This propeller lifts one corner of a quadcopter and turns anticlockwise, seen from above. It hangs under a motor, clamped between the motor's flat end, 11 mm across, and an M5 lock nut 6.2 mm high, on a 5 mm stud that stands out 14 mm. It must give 2.1 N at about 9,700 rpm for hovering and 5.9 N at about 16,200 rpm, for no more than 0.07 N m. The drone's body comes within 86 mm of the axis, and nothing may touch it. It flies outdoors, in light rain, and 8,000 of this hand are needed a year.

Hover power falls as the disc grows, so I go near the limit: 165 mm across, which leaves 3.5 mm to the body. The pitch is 76 mm. At 16,200 rpm the tips move at π × 0.165 × 270 = 140 m/s, well below the speed of sound. Thrust and torque are still to be measured.

Glass-filled PA6 keeps thin blades stiff, and moulding gives their twist at no extra cost. The two blades are widest, 17.5 mm, at 34 mm from the axis and narrow to 4.5 mm at the tip. Inside about 27 mm the slope is held at 0.45, since true pitch would stand the roots too steep. The leading edge is round and the trailing edge 0.5 mm thick.

The hub is 7.5 mm high: with the 6.2 mm nut that uses 13.7 of the stud's 14 mm. It is 12 mm across at both faces, swells slightly to its middle for the mould's draft, and has a 5.1 mm bore.

The part in FreeCAD (millimetres):

```python
"""CCW propeller."""

import math
import FreeCAD as App
import Part
from FreeCAD import Vector

DRAFT = 1
STUD_D = 5
PROP_D, PROP_PITCH, HUB_D, HUB_H = 165, 76, 12, 7.5
BLADE = [(4, 7, 3.2), (11, 8.5, 2.8), (20, 12.5, 2.2), (34, 17.5, 1.8), (50, 16.5, 1.5), (66, 13, 1.3), (77, 9, 1.1), (PROP_D / 2 - 0.1, 4.5, 1)]
PROP_BORE, TRAILING_EDGE = STUD_D + 0.1, 0.5


def lean(height, angle=DRAFT):
    """How far a drafted wall moves over that height."""
    return height * math.tan(math.radians(angle))


def blade_section(radius, chord, thick):
    """The outline of the blade's section at that radius."""
    slope = min(PROP_PITCH / (2 * math.pi * radius), 0.45)
    at = lambda u, up: Vector(radius, u * chord / 2, HUB_H / 2 + u * chord / 2 * slope + up * thick)
    tail = TRAILING_EDGE / 2 / thick
    # a round leading edge and a thin trailing edge
    poles = [at(-1, -tail), at(-0.5, -0.25), at(0.3, -0.25), at(1, -0.5),
             at(1, 0.8), at(0.3, 0.95), at(-0.5, 0.8), at(-1, tail)]
    foil = Part.BSplineCurve()
    foil.buildFromPolesMultsKnots(poles, [5, 3, 5], [0, 5, 13], False, 4)
    trailing = Part.LineSegment(at(-1, tail), at(-1, -tail))
    return Part.Wire([foil.toShape(), trailing.toShape()])


def make_ccw_propeller():
    """Turns anticlockwise, seen from above; the hub's lower face is at z = 0."""
    sections = [blade_section(radius, chord, thick) for radius, chord, thick in BLADE]
    blade = Part.makeLoft(sections, True, False, False, 8)

    waist = HUB_D / 2 + lean(HUB_H / 2, 2)
    profile = Part.makePolygon([
        Vector(0, 0, 0),
        Vector(HUB_D / 2, 0, 0),
        Vector(waist, 0, HUB_H / 2),
        Vector(HUB_D / 2, 0, HUB_H),
        Vector(0, 0, HUB_H),
        Vector(0, 0, 0),
    ])
    hub = Part.Face(profile).revolve(Vector(0, 0, 0), Vector(0, 0, 1), 360)

    opposite = blade.rotated(Vector(0, 0, 0), Vector(0, 0, 1), 180)
    propeller = hub.fuse([blade, opposite])
    bore = Part.makeCylinder(PROP_BORE / 2, 3 * HUB_H, Vector(0, 0, -1.5 * HUB_H))
    return propeller.cut(bore)


result = make_ccw_propeller()
Part.show(result)
```
